A 71 kg servo motor hangs from its machine by this end piece, which also holds the front bearing. All depths run back from the mounting face: the machine offers a 205 mm square pad with a 197 mm bore, 5 mm deep, and four M16 bolts on a 168 mm square; the motor's body begins at 24 mm, with a 186 mm bore 8 mm deep for an O-ring of 2 mm cord, eight M8 tie bolts at (±53, ±89) and (±89, ±53) and a 4 mm dowel at (38, −94), with x to the right as seen from behind and y up; a seal carrier of 82.08 mm sits from 5 to 11 mm, its 72 mm nose reaching 14; a wave spring, 98 to 109 mm across, lies from 13 to 16, and the 110 × 27 mm bearing follows. The windings begin at 36 mm, or 41 mm inside a 124 mm circle. It carries 5.8 kN at the bearing and 306 N m, at up to 80 °C and in coolant spray, and 1,500 are made yearly.

Grey iron suits the bearing: it grows about as much as the bearing's ring, where an aluminium seat would open by 110 × 11e-6 × 60 = 0.07 mm. At 1,500 a year sand casting needs only a pattern, with 2.5 degrees of draft in the pocket and stock on the seats.

The 24 mm flange takes the M16 bolts and leaves room for blind M8 threads 15 mm deep, so the tie bolts open no path for water. A 197 mm spigot, 4 mm high, centres the motor in the machine's bore.

Between the cast dish and the pocket behind it the web is 9 mm thick. Eight ribs tie the bearing hub to the rim. The hub stops at 38 mm, short of the windings, and still holds 22 mm of the bearing's width.

On the body's side a 185.9 mm pilot carries the O-ring groove. The 82 mm seat ends in a shoulder with a 74 mm bore, which stops the seal carrier and lets its nose through.

The model, in FreeCAD:

```python
"""Front shield."""

import math
import FreeCAD as App
import Part
from FreeCAD import Vector

FLANGE = 205
FLANGE_R = 15
FLANGE_T = 24
MOUNT_SQUARE = 168
MOUNT_D = 18.5  # for M16 bolts
SPIGOT_D = 197
SPIGOT_H = 4
RECESS_D = 183
RECESS_LEAN = 1.5
RECESS_AT = 8
BOSS_D = 100
BOSS_AT = 5
SEAT_D = 186  # the bore in the motor's body, where the pilot's O-ring seals
PILOT_PLAY = 0.1  # a sliding fit in the body's bore
PILOT_D = SEAT_D - PILOT_PLAY
PILOT_L = 7
GLAND_DEPTH, GLAND_W, GLAND_FROM = 1.5, 2.8, 2
TIE_ALONG, TIE_OUT = 53, 89  # the eight tie bolts
TIES = [(sx * x, sy * y) for x, y in ((TIE_ALONG, TIE_OUT), (TIE_OUT, TIE_ALONG)) for sx in (1, -1) for sy in (1, -1)]
TIE_D = 8
TIE_THREAD = 15
DOWEL = (38, -94)  # clocks the shield to the body
DOWEL_D = 4
DOWEL_IN = 7
REAM_STOCK, REAM_ROOM = 0.2, 1
LEAD_IN = 0.5
PITCH = {3: 0.5, 4: 0.7, 5: 0.8, 6: 1, 8: 1.25, 12: 1.75}
TAP_DRILL = {3: 2.5, 4: 3.3, 5: 4.2, 6: 5, 8: 6.8, 12: 10.2}
CHIP_ROOM = 2.5  # pitches drilled beyond a blind thread
FRONT_BEARING, FRONT_BEARING_AT = (50, 110, 27, 19, 8), 16  # 23,000 h with 4500 N on the shaft end at 1000 rpm
WAVE_H = 3
WAVE_AT = FRONT_BEARING_AT - WAVE_H
SEAL_RING_D = 82
SEAL_RING_SEAT = 6
SEAL_STOP_D = 74
WEB_AT = 17
POCKET_D = 167
FRONT_HUB_D, FRONT_HUB_END_AT = 122, 38  # it ends 3 short of the windings
RIBS, RIB_T, RIB_AT = 8, 6, 29
CAST_DRAFT, CAST_R = 2.5, 3


def lean(height, angle=CAST_DRAFT):
    return height * math.tan(math.radians(angle))


def drill_depth(d, thread):
    return round(thread + CHIP_ROOM * PITCH[d], 1)


def contour(corners, across=Vector(1, 0, 0)):
    """A face through corners (r, z); a third number rounds that corner."""
    points = [across * corner[0] + Vector(0, 0, corner[1]) for corner in corners]
    path = []
    for i, (r, z, *radius) in enumerate(corners):
        p = points[i]
        if radius:
            a = (points[i - 1] - p).normalize()
            b = (points[(i + 1) % len(points)] - p).normalize()
            half = a.getAngle(b) / 2
            reach = radius[0] / math.tan(half)
            middle = p + (a + b).normalize() * (radius[0] / math.sin(half) - radius[0])
            path.append((p + a * reach, middle, p + b * reach))
        else:
            path.append((p,))
    edges = []
    for i, bend in enumerate(path):
        if len(bend) == 3:
            edges.append(Part.Arc(*bend).toShape())
        edges.append(Part.LineSegment(bend[-1], path[(i + 1) % len(path)][0]).toShape())
    return Part.Face(Part.Wire(edges))


def tapped(d, thread):
    """The room of a blind tapped hole that goes down from z = 0."""
    depth = drill_depth(d, thread)
    hole = Part.makeCylinder(d / 2, thread, Vector(0, 0, -thread))
    return hole.fuse(Part.makeCylinder(TAP_DRILL[d] / 2, depth, Vector(0, 0, -depth))).removeSplitter()


def reamed(d, depth):
    """The room of a blind reamed hole that goes down from z = 0."""
    drilled = depth + REAM_ROOM
    hole = Part.makeCylinder(d / 2, depth, Vector(0, 0, -depth))
    return hole.fuse(Part.makeCylinder((d - REAM_STOCK) / 2, drilled, Vector(0, 0, -drilled))).removeSplitter()


def pilot(d, seat, length):
    """The skin of a spigot from its root at z = 0 to its tip, with the groove of its O-ring."""
    r, root = d / 2, seat / 2 - GLAND_DEPTH
    return [(r, 0), (r, GLAND_FROM), (root, GLAND_FROM), (root, GLAND_FROM + GLAND_W), (r, GLAND_FROM + GLAND_W), (r, length - 2 * LEAD_IN), (r - LEAD_IN, length)]


def front_recess():
    """The cast dish in the flange face, from the boss out to the spigot's rim."""
    return [(BOSS_D / 2, BOSS_AT, 2), (BOSS_D / 2 + RECESS_AT - BOSS_AT, RECESS_AT, 2), (RECESS_D / 2 - RECESS_LEAN, RECESS_AT, 1.5), (RECESS_D / 2, -SPIGOT_H)]


def front_pocket():
    """The cast pocket behind the web, from the pilot in to the bearing hub."""
    tip = FLANGE_T + PILOT_L
    return [(POCKET_D / 2, tip), (POCKET_D / 2 - lean(tip - WEB_AT), WEB_AT, CAST_R), (FRONT_HUB_D / 2 + lean(FRONT_HUB_END_AT - WEB_AT), WEB_AT, CAST_R), (FRONT_HUB_D / 2, FRONT_HUB_END_AT)]


def front_ribs():
    root, reach = RIB_T / 2 + lean(RIB_AT - WEB_AT), (POCKET_D - FRONT_HUB_D) / 2
    flank = [(root + CAST_R, WEB_AT - 1), (root + CAST_R, WEB_AT - 0.1), (root, WEB_AT - 0.1, 2.5), (RIB_T / 2, RIB_AT, 2)]
    profile = contour([*flank, *[(-y, *rest) for y, *rest in flank[::-1]]], Vector(0, 1, 0))
    half = reach / 2 + 1.5
    profile.translate(Vector((FRONT_HUB_D + POCKET_D) / 4 - half, 0, 0))
    rib = profile.extrude(Vector(2 * half, 0, 0))
    return [rib.rotated(Vector(0, 0, 0), Vector(0, 0, 1), i * 360 / RIBS) for i in range(RIBS)]


seat, rim, stop = FRONT_BEARING[1] / 2, SPIGOT_D / 2, BOSS_AT + SEAL_RING_SEAT

flange = Part.makeBox(FLANGE, FLANGE, FLANGE_T, Vector(-FLANGE / 2, -FLANGE / 2, 0))
flange = flange.makeFillet(FLANGE_R, [e for e in flange.Edges if e.BoundBox.ZLength > FLANGE_T / 2])
openings = [Part.makeCylinder(rim - 2, FLANGE_T + 2, Vector(0, 0, -1))]
for sx in (1, -1):
    for sy in (1, -1):
        at = Vector(sx * MOUNT_SQUARE / 2, sy * MOUNT_SQUARE / 2, -1)
        openings.append(Part.makeCylinder(MOUNT_D / 2, FLANGE_T + 2, at))
flange = flange.cut(openings)

body = contour([
    (SEAL_RING_D / 2, BOSS_AT), *front_recess(), (rim - LEAD_IN, -SPIGOT_H), (rim, LEAD_IN - SPIGOT_H), (rim, FLANGE_T),
    *[(r, FLANGE_T + z) for r, z in pilot(PILOT_D, SEAT_D, PILOT_L)], *front_pocket(),
    (seat + LEAD_IN, FRONT_HUB_END_AT), (seat, FRONT_HUB_END_AT - LEAD_IN), (seat, WAVE_AT),
    (SEAL_STOP_D / 2, WAVE_AT), (SEAL_STOP_D / 2, stop), (SEAL_RING_D / 2, stop)]).revolve(Vector(0, 0, 0), Vector(0, 0, 1), 360)

shield = flange.fuse(body).removeSplitter()
shield = shield.multiFuse(front_ribs()).removeSplitter()

tie = tapped(TIE_D, TIE_THREAD)
holes = [tie.translated(Vector(x, y, FLANGE_T)) for x, y in TIES]
holes.append(reamed(DOWEL_D, DOWEL_IN).translated(Vector(*DOWEL, FLANGE_T)))
shield = shield.cut(holes)

result = shield
Part.show(result)
```
